- The product is a walking exoskeleton. This part holds the stator of a knee motor, the rotor's rear bearing and a holding brake.
- Datum: the face toward the gear, z = 0, z away from it.
- Gear housing: bore 70 mm, ending at z = 2.5; twelve M3 screws on a 62 mm circle, the first at 15°.
- Carrier plate: bore 55 mm, z 3 to 11, clamped by the same screws.
- Stator: 50 mm across, z 4 to 16, bonded; its windings, 47 mm across, reach z = 18.5.
- Bearing: 19 mm outside, z 19.5 to 24.5, with 0.15 mm of end float.
- Brake: 48 mm across, seated at z = 22.5, centred by its 25 mm bore; three M2 screws on a 43 mm circle at 90°, 210° and 330°.
- Leads leave at 30° and −60°, z = 16.5, through 6 mm bushes.
- Torque: 0.57 N m from the motor, 0.4 N m from the brake.
- 100 a year.

Stator, bearing and gear must share one axis, so this is a turned cup in 7075, with its holes drilled on the mill. The outer spigot is 69.98 mm in the 70 mm bore, because it sets how true the rotor runs in the gear.

The flange is 3 mm thick and the gear housing's bore ends at 2.5 mm. The carrier therefore bears on the flange, and the twelve screws clamp the whole stack.

Round the stator the wall is about 1.5 mm in its slimmer part, enough for a bonded ring under small torques. Past the stator the bore steps in to 48 mm, which stops the stator and clears the windings by 0.5 mm.

The floor is 3 mm thick to give the brake's M2 threads one and a half diameters. A 25 mm boss on it centres the brake outside and holds the bearing inside, in a seat 5.15 mm deep. Six 10 mm holes lighten the floor, placed between the brake's threads.

The part in OpenSCAD (millimetres):

```openscad
/*
Knee motor housing. The brake is screwed to its 3 mm floor, and centred by its bearing boss.
z runs the same way as in the brief, but the face toward the gear, the brief's z = 0, lies at z = 33 here.
*/

$fn = 96;

PLAY = 0.1;
PILOT_PLAY = 0.04;
SPIGOT_PLAY = 0.02;
LEAD_IN = 0.4;
GEAR_D = 70;
MOTOR_D = 55;
STATOR_D = 50;
BALL_D = 19;  // two 6800 bearings
BALL_W = 5;
BALL_Z = [31, 52.5];
PLATE_Z = [30, 33];
STACK_Z = [37, 49];
CARRIER_Z = [36, 44];
MOTOR_TOP = 58.5;
LEAD_ANGLES = [30, -60];
WINDING_D = 47;
BUSH_D = 6;
BUSH_Z = 49.5;
END_FLOAT = 0.15;
BRAKE_Z = [55.5, 64];
CLEAR = 3.4;  // M3
eps = 0.01;

module ring(diameter, angles) {
    for (a = angles)
        rotate(a) translate([diameter / 2, 0, 0]) children();
}

// The point at distance c from corner p toward corner q, as [radius, z].
function toward(p, q, c) =
    let (way = [(q[0] - p[0]) / 2, q[1] - p[1]])
    [p[0] / 2, p[1]] + c * way / norm(way);

// The corners of a turned section [diameter, z, chamfer], with the chamfers cut.
function turned(profile) =
    let (n = len(profile))
    [for (i = [0 : n - 1])
        let (p = profile[i], before = profile[(i + n - 1) % n], after = profile[(i + 1) % n])
        each p[2] > 0
            ? [toward(p, before, p[2]), toward(p, after, p[2])]
            : [[p[0] / 2, p[1]]]];

C = LEAD_IN;
KNEE_MOTOR_HOUSING = [
    [STATOR_D + PILOT_PLAY, PLATE_Z[1], C],
    [GEAR_D - SPIGOT_PLAY, PLATE_Z[1], C],
    [GEAR_D - SPIGOT_PLAY, CARRIER_Z[0], 0],
    [MOTOR_D - PLAY, CARRIER_Z[0], 0],
    [MOTOR_D - PLAY, CARRIER_Z[1], 0],
    [MOTOR_D - 2, CARRIER_Z[1] + 1, 0],
    [MOTOR_D - 2, BRAKE_Z[0], 1],
    [BALL_D + 6, BRAKE_Z[0], 0],
    [BALL_D + 6, MOTOR_TOP, C],
    [BALL_D - 3, MOTOR_TOP, 0],
    [BALL_D - 3, BALL_Z[1] + BALL_W + END_FLOAT, 0],
    [BALL_D, BALL_Z[1] + BALL_W + END_FLOAT, 0],
    [BALL_D, BALL_Z[1], C],
    [WINDING_D + 1, BALL_Z[1], 0],
    [WINDING_D + 1, STACK_Z[1], 0],
    [STATOR_D + PILOT_PLAY, STACK_Z[1], 0]
];
BRAKE_FLOOR = BRAKE_Z[0] - BALL_Z[1];

// A hole from z upward, open at both ends.
module through(d, z, depth) {
    translate([0, 0, z - eps]) cylinder(d = d, h = depth + 2 * eps);
}

difference() {
    rotate_extrude($fn = 360) polygon(turned(KNEE_MOTOR_HOUSING));

    // gear bolts
    ring(62, [15 : 30 : 345]) through(CLEAR, PLATE_Z[1], 3);

    // the six 10 mm holes save weight; the brake covers them
    ring(36.5, [0 : 60 : 300]) through(10, BALL_Z[1], BRAKE_FLOOR);

    // brake bolts, M2 threads
    ring(43, [90, 210, 330]) through(2, BALL_Z[1], BRAKE_FLOOR);

    // lead bushes, with a facet rather than an edge along the floor
    ring(MOTOR_D, LEAD_ANGLES)
        translate([0, 0, BUSH_Z]) rotate([0, -90, 0]) rotate(180 / $fn)
            cylinder(d = BUSH_D, h = 5);
}
```
